A 3.3 kg battery pack slides into a running robot's back and must not rattle against the metal panel in front of it. When its lid is screwed on, 1.2 mm remain between pack and panel. Fill that gap with something springy that stays on the panel while packs are changed.

The datum is the centre of a 110 x 70 mm window in the panel. The pack's flat face covers ±83 mm sideways and from -120 to +81 mm in height, with a 2 mm chamfer round it. Other openings in the panel begin at +64 mm above and -68 mm below, and leads and a connector pass through the upper ones, so keep clear of them all. Four countersunk M3 screws lie flush in the panel, ±70 mm sideways and ±50 mm in height; they may be covered. A shelf carries the pack's weight; you only take up play. The pack gets warm. 20 pieces a year.

To stop the rattle, the pad has to be a little thicker than its gap. Sheet of 1.5 mm in a 1.2 mm gap is squeezed by 0.3 mm, or 20%. It has to be extra-soft closed-cell silicone sponge: at about 0.02 MPa, its 12,200 mm² press on the pack with some 240 N, which the lid's screws can pull down. Solid silicone rubber would take at least 0.4 MPa, or 4.9 kN, and bow the lid instead. Silicone stays springy next to a warm battery.

The shape is a flat frame, laser-cut from sheet. It is 160 mm wide, 5 mm inside the pack's edges on each side, and 124 mm high, from -64 to +60 mm. That leaves 4 mm to the openings above and below.

Its middle is cut out to the same 110 x 70 mm as the panel's window, since rubber there would have nothing behind it. What remains is a band 25 mm wide at the sides and 25 to 29 mm at top and bottom. That is enough to glue to the panel, so it stays put when a pack is pulled out. Use silicone adhesive, since other glues hardly hold on silicone.

CAD program (CadQuery, mm):

```python
"""Battery pad, drawn unsqueezed. The lid presses the pack against it.

The centre of the panel's window lies at y = 0, z = 420, on the panel's face x = -30; the pack is on the -x side, and z points up.
"""

import cadquery as cq

PAD_T = 1.5
FRAME_X = (-28, 80)
PANEL_T = 2
PANEL_X = FRAME_X[0] - PANEL_T


def window(u0, u1, v0, v1, radius):
    """A pad-thick plate with rounded corners, from u0 to u1 in y and v0 to v1 in z."""
    return (
        cq.Workplane("YZ", origin=(PANEL_X - PAD_T, 0, 0))
        .center((u0 + u1) / 2, (v0 + v1) / 2)
        .rect(u1 - u0, v1 - v0)
        .extrude(PAD_T)
        .edges("|X")
        .fillet(radius)
    )


pad = window(-80, 80, 356, 480, 6).cut(window(-55, 55, 385, 455, 10))

result = pad
```
